On each of three drives in a haptic device, a moulded cover leaves one end of its box open toward a swinging arm. This part closes that end. Take the arm's pivot as datum, x outward and y forward. The opening's inside corners lie at about (-19.6, -44), (23.4, -44), (16.5, 12.7) and (-6.6, 12.7) mm, and its outer side bows slightly outward. Behind it is the flat face of an aluminium bracket, 38 mm wide up to y = -47 and narrowing to 19 mm by y = -41. The cover has no edge at y = -44: below it the opening runs on to the plate on which the bracket stands, at y = -80, and the bracket fills most of it. The arm passes 2.5 mm in front of that face, and a 17 mm shaft flange turns about the datum in the same plane as this part. It carries no load, works in dry room air, and is needed 450 times a year.

With 2.5 mm between bracket and arm, the plate must be thin and its screws flush. I use 1.5 mm 5052-H32 sheet, laser-cut and painted, which leaves 1 mm to the arm.

The outline follows the opening with straight sides, 0.4 to 2 mm inside the cover's walls, so the cover slides over it without touching.

The plate stops at y = -44, so it doesn't close the end fully. Beside the bracket a gap about 5 mm wide stays open on the outer side and one of 1 to 2 mm on the inner, and both widen just under the plate, where the bracket narrows, the outer one to 9 mm. To close them, the plate must get a leg down each side of the bracket's face, to just short of y = -80 and clear of the cover's walls.

The shaft's flange needs an 18 mm hole. Its 9 mm radius breaks through the plate's sloping inner edge, 8.7 mm from the pivot, and would leave two sharp tips there. A 14 mm wide slot opens it to that side.

Two M2 countersunk screws hold the plate on the bracket, at (4, -26) and (-4, -38). Their countersinks are 1.1 mm deep, which the sheet can just take.

The model, in build123d:

```python
"""Box blank, about the arm's pivot. The face at z = 0 is toward the arm, the one at z = 1.5 lies on the bracket."""

from build123d import *

PIVOT_A = 80
COVER_WALL = 1.8
BOX_HEIGHT = 94.5
BLANK_THICK = 1.5
BLANK_SCREWS = ((4, -26), (-4, -38))
SHAFT_FLANGE_D = 17
SINK = 2.24  # ISO 10642 head over thread diameter


def blank_outline():
    """The plate that closes the box toward the arm."""
    top = BOX_HEIGHT - COVER_WALL - 0.6 - PIVOT_A
    with BuildSketch() as outline:
        Polygon((-18.5, -44), (21.8, -44), (15.4, top), (-6.3, top), align=None)
        Circle(SHAFT_FLANGE_D / 2 + 0.5, mode=Mode.SUBTRACT)
        Rectangle(20, 14, align=(Align.MAX, Align.CENTER), mode=Mode.SUBTRACT)
    return outline.sketch


with BuildPart() as blank:
    extrude(blank_outline(), BLANK_THICK)
    with Locations(*(Pos(*p) * Rot(180, 0, 0) for p in BLANK_SCREWS)):
        CounterSinkHole(2.2 / 2, SINK, counter_sink_angle=90)

result = blank.part
```
